Two of these stand behind a toilet lift and carry its weight to the floor, about 600 N each with a sitter on the bowl, so four are needed a year. Heights count from the wet floor: a cross beam offers a horizontal slot for M6 nuts at 166 mm, an upright above it offers a vertical one from 181 mm up on the same centre line, and both rear faces lie in one plane. Below comes a levelling foot whose M8 stud, 20 mm long, starts at 21 mm and takes a lock nut 6.8 mm high; on one of the two, a cable trough also has to be screwed to the front face at 45 mm with an M6 screw.

The part is a short column that must be bolted flat against two members and adjusted at its foot. A 270 mm length of slotted 30 x 30 aluminium profile does this. At the screws about 290 mm2 of its section are left, and see 600 / 290 = 2.1 MPa in compression.

Two M6 screws pass through from the rear, 115 mm apart. The lower one's nut sits in the beam's horizontal slot, so the beam cannot slide down along the prop. Their 13 mm counterbores go 9.5 mm deep, just past the 9 mm slot, so the washers bear on solid metal instead of the slot's lips.

The profile's 6.8 mm core is the tapping size for M8, so the foot's thread is cut straight into it, 16 mm deep. The underside stands 29 mm above the floor: the lock nut fits below with 1.2 mm to spare, and 12 mm of stud engages. The front slot takes the trough's screw at any height, so both props are the same.

The model, in CadQuery:

```python
"""Prop. Its face at -x is bolted to the back of the low beam and of an upright; its core is tapped for the foot. z = 0 lies 2 mm below the wet floor."""

import cadquery as cq

SLOT_8 = (30, 8.2, 2.1, 8.25, 5.2, 9, 6.8)
CELL = SLOT_8[0]
CORNER_R, CORNER_HOLE, CORNER_IN = 2, 3.6, 3.4
LOW_TOP = 183
PROP_Z, PROP_SCREWS, PROP_SINK, PROP_TAP = (31, 301), (LOW_TOP - CELL / 2, 283), (13, 9.5), 16  # props behind the uprights take a sitter's weight
CLEAR = {3: 3.4, 4: 4.5, 5: 5.5, 6: 6.6}


def profile(slot, span):
    """Extrudes a slotted profile along Z."""
    cell, opening, lip, wide, cavity, deep, core = slot
    half, length = cell / 2, span[1] - span[0]
    base = cq.Workplane("XY", origin=(0, 0, span[0]))
    body = base.rect(cell, cell).extrude(length).edges("|Z").fillet(CORNER_R)

    side = [(opening / 2, 0), (opening / 2, lip), (wide, lip), (wide, cavity), (wide - deep + cavity, deep)]
    notch = [(-s, d) for s, d in side] + side[::-1]
    groove = base.polyline([(half - d, s) for s, d in notch]).close().extrude(length)
    for angle in (0, 90, 180, 270):
        body = body.cut(groove.rotate((0, 0, 0), (0, 0, 1), angle))

    pitch = cell - 2 * CORNER_IN
    corner_holes = base.rarray(pitch, pitch, 2, 2).circle(CORNER_HOLE / 2).extrude(length)
    return body.cut(base.circle(core / 2).extrude(length)).cut(corner_holes)


prop = profile(SLOT_8, PROP_Z)
for d, depth in ((CLEAR[6], CELL), PROP_SINK):
    prop = prop.cut(
        cq.Workplane("YZ", origin=(CELL / 2, 0, 0))
        .pushPoints([(0, z) for z in PROP_SCREWS])
        .circle(d / 2)
        .extrude(-depth)
    )
prop = prop.cut(cq.Workplane("XY", origin=(0, 0, PROP_Z[0])).circle(8 / 2).extrude(PROP_TAP))

result = prop
```
